Low on the front of a wheeled indoor robot, a depth camera and a floor-edge sensor need a common housing. Heights are from the floor, y is forward from the robot's axis.

The housing sits in an opening, cut to suit, in an upright round shell: outside radius 251, wall 3, foremost point at y 246. The wall is free from height 82 to 178. Stay behind y 290.

- Camera: looks forward and about 40° up. Body 90 x 22, 22 deep. Its four lenses lie in a strip 69 wide. Two ears, 107 over all, have 3.3 holes 100 apart; their front faces lie 9 behind the camera's front.
- Edge sensor: case 29.5 x 13, 10 deep. It looks forward and about 50° down and must see the floor roughly 100 ahead of itself.

Both are fitted from inside. Shoes and trolleys will knock it. We build 60 a year.

Two sensors that look up and down suggest a wedge. The housing is 132 x 66 at the shell and tapers to a 104 x 14 nose at y 273, 27 proud of the wall. The upper slope faces 41° up and carries the camera; the lower one faces 50° down and carries the edge sensor. From there the sensor's line meets the floor about 100 ahead.

The camera looks through an 80 x 17 window, wider than its lenses. Its ears screw to two 8 mm bosses whose blind holes don't break the outside. The edge sensor is glued to a flat 36 x 19 seat round a 22 x 9 window.

A rim 6 wide and 2.5 thick lies behind the shell's opening and is glued there all round. It can't be pulled out forwards, but a knock from the front is held by the glue alone, on about 2,000 mm², so that joint is to be tested. Walls are about 2.5, and the nose is rounded by 5, which leaves 1.8 at its two ends.

Bosses, seat and curved rim in one hollow piece suit PA12 powder printing at 60 a year. It is painted to match.

CAD program (build123d, mm):

```python
"""Camera bulge. Z is the height from the floor. It is drawn facing -Y, so the brief's y is -Y here; a half turn about Z brings it to its place."""

import functools
import math
from build123d import *

def cos(a):
    return math.cos(math.radians(a))


def tan(a):
    return math.tan(math.radians(a))


def four(x, y):
    return [(x, y), (-x, y), (-x, -y), (x, -y)]


X = Vector(1, 0, 0)
Z = Vector(0, 0, 1)
PILOT_D = 2.3
SHELL = 3
GLUE = 0.15
SHELL_SHIFT = 5
DRUM_R = 251
BELLY_R, BELLY_Z, BELLY_LOW, BELLY_HIGH = 203, 352, 20, 31.5
DRESS = [(40, 8, 0), (227, 18, 0), (DRUM_R, 38, 26), (DRUM_R, 270, 30), (BELLY_R + 61 * tan(BELLY_LOW), BELLY_Z - 61, 20),
         (BELLY_R, BELLY_Z, BELLY_R * cos((BELLY_HIGH - BELLY_LOW) / 2) / cos((BELLY_HIGH + BELLY_LOW) / 2)),
         (BELLY_R - 118 * tan(BELLY_HIGH), BELLY_Z + 118, 220), (107, 615, 800), (119, 780, 0)]  # radius, height, fillet
FLANGE_W = 6
FLANGE_T = 2.5
COVER = 2.5
BULGE, BULGE_NOSE, BULGE_ROOT_Y, BULGE_TIP_Y = (0, 139, 132, 66, 20), (0, 135, 104, 14, 6), 247, 273
UP = (Align.CENTER, Align.CENTER, Align.MIN)
CUT, KEEP = Mode.SUBTRACT, Mode.INTERSECT


def spot(plane):
    return plane.location if isinstance(plane, Plane) else plane


def rods(plane, points, d, start, end, mode=Mode.ADD):
    """Round bosses at points of a plane, from start to end along its normal."""
    with Locations(*(spot(plane) * Pos(x, y, min(start, end)) for x, y in points)):
        Cylinder(d / 2, abs(end - start), align=UP, mode=mode)


def holes(plane, points, d, start=-20, end=20):
    rods(plane, points, d, start, end, CUT)


def outline(corners):
    """A closed outline through corners (u, v) or (u, v, fillet radius)."""
    with BuildSketch() as sketch:
        with BuildLine():
            Polyline(*(c[:2] for c in corners), close=True)
        make_face()
        for corner in corners:
            if len(corner) > 2 and corner[2]:
                fillet(sketch.vertices().sort_by_distance((*corner[:2], 0))[0], corner[2])
    return sketch.sketch


def spun(corners, mode=Mode.ADD):
    """A body of revolution about Z from its corners (radius, height)."""
    revolve(Plane.XZ * outline(corners), Axis.Z, mode=mode)


def prism(plane, face, start, end, mode=Mode.ADD):
    extrude(plane.offset(start) * face, end - start, dir=plane.z_dir, mode=mode)


def inset(corners, wall):
    """A half outline (radius, height, fillet), moved inward by wall and closed on the axis."""
    points = [Vector(0, corners[0][1]), *(Vector(c[:2]) for c in corners), Vector(0, corners[-1][1])]
    ways = [(b - a).normalized() for a, b in zip(points, points[1:])]
    moved = [(p + Z.cross(a + b) * (wall / (1 + a.dot(b))), c[2] and c[2] - math.copysign(wall, a.cross(b).Z)) for p, a, b, c in zip(points[1:], ways, ways[1:], corners)]
    return [(0, corners[0][1] + wall), *((p.X, p.Y, r) for p, r in moved), (0, corners[-1][1] - wall)]


def opening(shape, grow=0):
    x, z, w, h, r = shape
    return outline([(x + u, z + v, r + grow) for u, v in four(w / 2 + grow, h / 2 + grow)])


@functools.cache
def dress(wall):
    with BuildPart() as body:
        spun(inset(DRESS, wall))
    return Pos(0, SHELL_SHIFT) * Rot(0, 0, 90) * body.part


def flange(body, face, deep):
    """A rim that is glued to the inside of a shell, round an opening."""
    with BuildPart() as rim:
        prism(Plane.XZ, face, deep, 300)
        add(body(SHELL + GLUE), mode=KEEP)
        add(body(SHELL + GLUE + FLANGE_T), mode=CUT)
    return rim.part


def bulge_slope(side=1):
    """The bulge's upper slope, or with side -1 its lower one."""
    root, tip = Vector(0, -BULGE_ROOT_Y, BULGE[1] + side * BULGE[3] / 2), Vector(0, -BULGE_TIP_Y, BULGE_NOSE[1] + side * BULGE_NOSE[3] / 2)
    return Plane((root + tip) / 2, x_dir=X, z_dir=(tip - root).cross(X) * side)


with BuildPart() as room:
    prism(Plane.XZ, opening(BULGE, -COVER), 200, BULGE_ROOT_Y - 1)
    loft([Plane.XZ.offset(BULGE_ROOT_Y - 1) * opening(BULGE, -COVER), Plane.XZ.offset(BULGE_TIP_Y - COVER) * opening(BULGE_NOSE, -1)])
    holes(bulge_slope(), [(50, 0), (-50, 0)], 8, -12, 0)
with BuildPart() as bulge:
    prism(Plane.XZ, opening(BULGE), 200, BULGE_ROOT_Y)
    loft([Plane.XZ.offset(BULGE_ROOT_Y) * opening(BULGE), Plane.XZ.offset(BULGE_TIP_Y) * opening(BULGE_NOSE)])
    fillet(bulge.faces().sort_by(Axis.Y)[0].edges(), 5)
    add(dress(SHELL + GLUE + 1), mode=CUT)
    add(flange(dress, opening(BULGE, FLANGE_W), 200))
    add(room.part, mode=CUT)
    prism(bulge_slope(), opening((0, 0, 80, 17, 8)), -6, 1, CUT)
    holes(bulge_slope(), [(50, 0), (-50, 0)], PILOT_D, -12, -4)
    prism(bulge_slope(-1), opening((0, 0, 36, 19, 3)), -COVER - 1, -0.5)  # seat of the edge sensor; its window is cut next
    prism(bulge_slope(-1), opening((0, 0, 22, 9, 2)), -COVER - 2, 1, CUT)

result = bulge.part
```
